- Function: hinge a spray boom to a drone's landing frame, and stop it both spread and upright.
- Origin: the centre of a level 14 mm frame tube; x outward, z up.
- A separate cap closes round the inner half of that tube, with two M4 screws at z ±12.5. A 5 mm dowel along x, through the tube, stops rotation.
- Boom pivot at x 23, z -13, across the boom. There the upright boom meets its clip on the body.
- The boom's end is 12 mm thick with a 10 mm radius about the pivot, and has a heel that ends 10 mm from the pivot. The boom's upper side also lies 10 mm from it. Two nylon washers add 0.6 mm each.
- The pivot screw has a 10 mm shoulder that must reach the washer through one side; its M6 thread holds in the other.
- Boom moment: 0.7 N m, taken as 2 N m on landing.
- 800 a year; pesticide mist.

The boom needs a stop at two angles, and one flat face can serve for both. I put the floor of the slot at x 13, 10 mm from the pivot, so the boom's heel lands on it when spread and its upper side when upright. At 2 N m the heel presses with about 2 / 0.01 = 200 N.

The piece is milled from 6061-T6, 24 mm wide. Outline and tube seat are cut from the side, and the slot from the boom's end. The slot is 13.6 mm wide: 12 mm of boom, 1.2 mm of washers and 0.4 mm of play. That leaves cheeks of 5.2 mm.

One cheek has a 10 mm hole for the screw's shoulder and the other an M6 thread, so tightening squeezes the washers without bending the cheeks together.

The half-round seat stops 0.5 mm short of the tube's middle. With the cap on, a gap remains and the M4 screws grip the tube. The dowel is pressed in between them.

CAD program (FreeCAD, mm):

```python
"""Boom fork. Clamped and pinned on a lower brace. The floor of its slot stops the boom spread and upright."""

import math

import FreeCAD as App
import Part
from FreeCAD import Vector

LEAD_IN = 0.5
WASHER_T = 1.6
WASHER_SEAT = 1
WASHER_RISE = WASHER_T - WASHER_SEAT
BRACE_D = 14
BOOM_D = 20
BOOM_PIVOT, FORK_W, FORK_TOP, FORK_SCREW = (23, -13), 24, 17, 12.5
FORK_DOWEL = (5, 20)
KNUCKLE_T = 12
KNOB_SHOULDER = (10, 6.6)
FORK_PLAY = 0.4
SADDLE_GAP = 0.5
X = Vector(1, 0, 0)
Y = Vector(0, 1, 0)


def arc(x, z, radius, start, end):
    """Start, middle and end of an arc about (x, z), angles in degrees from +x to +z."""
    angles = [math.radians(a) for a in (start, (start + end) / 2, end)]
    return [Vector(x + radius * math.cos(a), 0, z + radius * math.sin(a)) for a in angles]


def outline(corners):
    """A closed face through corners, each a single point or the three points of an arc."""
    edges = []
    for corner, following in zip(corners, corners[1:] + corners[:1]):
        if len(corner) == 3:
            edges.append(Part.Arc(*corner).toShape())
        edges.append(Part.makeLine(corner[-1], following[0]))
    return Part.Face(Part.Wire(edges))


def hole(at, along, diameter, depth):
    return Part.makeCylinder(diameter / 2, depth, Vector(*at), along)


def lead_in(at, along, diameter):
    return Part.makeCone(diameter / 2 + LEAD_IN, diameter / 2, LEAD_IN, Vector(*at), along)


FORK_FLOOR, FORK_GAP = BOOM_PIVOT[0] - BOOM_D / 2, KNUCKLE_T + 2 * WASHER_RISE + FORK_PLAY

(px, pz), r = BOOM_PIVOT, BOOM_D / 2
profile = outline([
    arc(SADDLE_GAP + 3, pz - r + 3, 3, 180, 270),
    arc(px, pz, r, -90, 90),
    arc(FORK_FLOOR + 4.5, pz + r + 4.5, 4.5, 270, 180),
    arc(FORK_FLOOR - 2, FORK_TOP - 2, 2, 0, 90),
    [Vector(SADDLE_GAP, 0, FORK_TOP)],
])
profile.translate(Y * (-FORK_W / 2))
fork = profile.extrude(Y * FORK_W)
fork = fork.cut(hole((0, -FORK_W / 2, 0), Y, BRACE_D, FORK_W))
fork = fork.cut(Part.makeBox(40, FORK_GAP, 60, Vector(FORK_FLOOR, -FORK_GAP / 2, -30)))
fork = fork.cut(hole((px, 0, pz), Y, KNOB_SHOULDER[0], FORK_W))
fork = fork.cut(lead_in((px, FORK_W / 2, pz), -Y, KNOB_SHOULDER[0]))
fork = fork.cut(hole((px, 0, pz), -Y, 6, FORK_W))
fork = fork.cut(hole((0, 0, 0), X, FORK_DOWEL[0], FORK_FLOOR))
for z in (-FORK_SCREW, FORK_SCREW):
    fork = fork.cut(hole((0, 0, z), X, 4, FORK_FLOOR))

result = fork.removeSplitter()
Part.show(result)
```
